Please design the bed of a table axis for a soldering robot. Coordinates: x from its middle, y back from the machine's fascia, z up from the deck it lies on.

It carries a 15 mm miniature rail, 395 long, foot at z 6, centred at x −20, y 298; the guide blocks clear the rail's foot by 4. A belt runs at x 15 from a motor at y 509 to an idler at y 95. The motor (38.1 pilot, M5 on a 47.14 square) hangs from z 0 through the deck. Idler, sensor and end stops screw down at z 5: the idler with M3 at x 8.5 and 21.5, y 55 and 68; the sensor with M3 at x 11.6 and 19.6, y 483.5, its lead going down through a 5 mm hole at (15.6, 476); the stops with M4 at x 35.5, y 77, 99, 497 and 519.

The saddle passes over at z 15 and outside at x ±55. End plates close y 48.8 and 540.8, with M3 at x ±48, z 8. Deck: M4 at x ±38, y 62, 280, 450; 4 mm dowel at (−38, 80), 6 mm diamond pin at (−38, 500), which bears across x only. Load: 8 kg on the table, 210 N in the belt. 600 a year.

The section is the same from end to end, and 600 a year pay for a die, so this is a 6063 extrusion: a shallow channel 106 wide.

Its 5 mm floor puts idler, sensor and stops at their height, and gives the motor's M5 screws six turns of thread. The deck carries it from below, so it need not be deeper. The side walls are 10 wide and 13.5 high. They pass 1.5 under the saddle and 2 inside its cheeks, and hold the M3 screw ports for the end plates.

A rail follows whatever it is bolted to, and an extruded face is not straight enough. So a strip stands above the floor and is milled to a 15 wide seat at z 6, with a shoulder against which the rail is pushed. The shoulder is 1.7 high and stays 2.3 below the blocks. The dowel and pin holes are reamed, so the bed returns to the same place.

The model, in CadQuery:

```python
"""Y body."""

import cadquery as cq

END_T = 4.76
PITCH = {2.5: 0.45, 3: 0.5, 4: 0.7, 5: 0.8, 6: 1, 8: 1.25}
CLEAR = {2.5: 2.9, 3: 3.4, 4: 4.5, 5: 5.5, 6: 6.6, 8: 9}
Y_STROKE = 300
TABLE_Y = 163
OVERRUN = 2  # from each end of a stroke to its buffer
Y_RANGE = (-15 - OVERRUN, Y_STROKE - 15 + OVERRUN)
DIAMOND_D = 6
MODULE_DOWEL = (-38, 80)
MODULE_DIAMOND = (-38, 500)
FLOOR = 5
NEMA23_HOLES = 47.14
NEMA23_PILOT = 38.1
SENSOR_X = 0.6
SENSOR_AHEAD = 26
SENSOR_HOLES = [(-4, 7.5), (4, 7.5)]
YOKE_SLOTS = [(-6.5, -27), (6.5, -27)]
ANCHOR_Y = -40
ANCHOR_SCREWS = [(x, ANCHOR_Y) for x, _ in YOKE_SLOTS]
BUFFER_H = 15
STOP_HOLES = [(0, -6), (0, 16)]
Y_STOP_X = 35.5
SHOULDER_W = 3
SHOULDER_H = 1.7
MGN15C = (15, 10, 40, 4.5, 32, 16, 4, 42.1, 25, 20)
Y_RAIL = (395, 10)
MODULE_W = 106
MODULE_WALL = (10, 13.5)
MODULE_Y = (44 + END_T, 44 + END_T + 492)
BODY_PORT = (48, 8)
Y_BELT_X = 15
Y_MOTOR_Y = 509
Y_IDLER_Y = 95
Y_RAIL_X = -20
Y_RAIL_Z = 6
MODULE_SCREWS = [(x, y) for x in (-38, 38) for y in (62, 280, 450)]
SADDLE_L = 76


def span(size, middle=0):
    return middle - size / 2, middle + size / 2


def shifted(points, du=0, dv=0):
    return [(u + du, v + dv) for u, v in points]


def rail_holes(guide, rail, middle):
    return [middle + (k - (rail[1] - 1) / 2) * guide[2] for k in range(rail[1])]


def dowel_hole(part, at, d):
    """Reamed for an ISO 2338 dowel or the head of a diamond pin, to slip in."""
    return part.pushPoints([at]).cskHole(d + 0.02, d + 0.6, 90)


Y_ENDS = [TABLE_Y + y for y in Y_RANGE]
Y_RAIL_SCREWS = [(Y_RAIL_X, y) for y in rail_holes(MGN15C, Y_RAIL, sum(Y_ENDS) / 2)]

# Two stop blocks, whose buffers meet the end faces of the saddle
stop_y = (Y_ENDS[0] - SADDLE_L / 2 - BUFFER_H, Y_ENDS[1] + SADDLE_L / 2 + BUFFER_H)
Y_STOP_SCREWS = [(Y_STOP_X - x, stop_y[0] - y) for x, y in STOP_HOLES] + shifted(STOP_HOLES, Y_STOP_X, stop_y[1])

wall_x, seat = MODULE_W / 2 - MODULE_WALL[0], span(MGN15C[0], Y_RAIL_X)
length = MODULE_Y[1] - MODULE_Y[0]
profile = cq.Workplane("XZ", origin=(0, MODULE_Y[1], 0))

body = (
    profile.polyline([
        (MODULE_W / 2, 0),
        (MODULE_W / 2, MODULE_WALL[1]),
        (wall_x, MODULE_WALL[1]),
        (wall_x, FLOOR),
        (-wall_x, FLOOR),
        (-wall_x, MODULE_WALL[1]),
        (-MODULE_W / 2, MODULE_WALL[1]),
        (-MODULE_W / 2, 0),
    ])
    .close()
    .extrude(length)
    .faces(">Z")
    .edges("|Y")
    .fillet(1)
)

# milled seat and shoulder of an MGN15 rail
rail_seat = (
    cq.Workplane("XZ", origin=(0, MODULE_Y[1], 0))
    .polyline([
        (seat[0] - SHOULDER_W, FLOOR),
        (seat[1], FLOOR),
        (seat[1], Y_RAIL_Z),
        (seat[0], Y_RAIL_Z),
        (seat[0], Y_RAIL_Z + SHOULDER_H),
        (seat[0] - SHOULDER_W, Y_RAIL_Z + SHOULDER_H),
    ])
    .close()
    .extrude(length)
)
body = body.union(rail_seat)

# Screw ports at the core size of their thread, open toward the middle
core = 3 - PITCH[3]
ports = [(s * BODY_PORT[0], BODY_PORT[1]) for s in (-1, 1)]
mouths = [(s * (BODY_PORT[0] - core), BODY_PORT[1]) for s in (-1, 1)]
port_tool = (
    cq.Workplane("XZ", origin=(0, MODULE_Y[1], 0))
    .pushPoints(ports)
    .circle(core / 2)
    .extrude(length)
)
mouth_tool = (
    cq.Workplane("XZ", origin=(0, MODULE_Y[1], 0))
    .pushPoints(mouths)
    .rect(2 * core, core / 2)
    .extrude(length)
)
body = body.cut(port_tool).cut(mouth_tool)

# Seats of the belt axis's motor, idler and sensor
sensor = (Y_BELT_X + SENSOR_X, Y_ENDS[1] + SENSOR_AHEAD)
body = (
    body.copyWorkplane(cq.Workplane("XY", origin=(Y_BELT_X, Y_MOTOR_Y, FLOOR)))
    .pushPoints([(0, 0)])
    .hole(NEMA23_PILOT + 0.1)  # NEMA 23 pilot
    .rarray(NEMA23_HOLES, NEMA23_HOLES, 2, 2)
    .hole(5)
)
body = (
    body.copyWorkplane(cq.Workplane("XY", origin=(0, 0, FLOOR)))
    .pushPoints(shifted(YOKE_SLOTS + ANCHOR_SCREWS, Y_BELT_X, Y_IDLER_Y) + shifted(SENSOR_HOLES, *sensor))
    .hole(3)
    .pushPoints([sensor])
    .hole(5)
    .pushPoints(Y_STOP_SCREWS)
    .hole(4)
    .pushPoints(MODULE_SCREWS)
    .hole(CLEAR[4])
)
body = dowel_hole(body, MODULE_DOWEL, 4)
body = dowel_hole(body, MODULE_DIAMOND, DIAMOND_D)

body = (
    body.copyWorkplane(cq.Workplane("XY", origin=(0, 0, Y_RAIL_Z)))
    .pushPoints(Y_RAIL_SCREWS)
    .hole(3)
)

# Threads in both ends of the screw ports
for y, depth in zip(MODULE_Y, (-9, 9)):
    thread = cq.Workplane("XZ", origin=(0, y, 0)).pushPoints(ports).circle(3 / 2).extrude(depth)
    body = body.cut(thread)

result = body
```
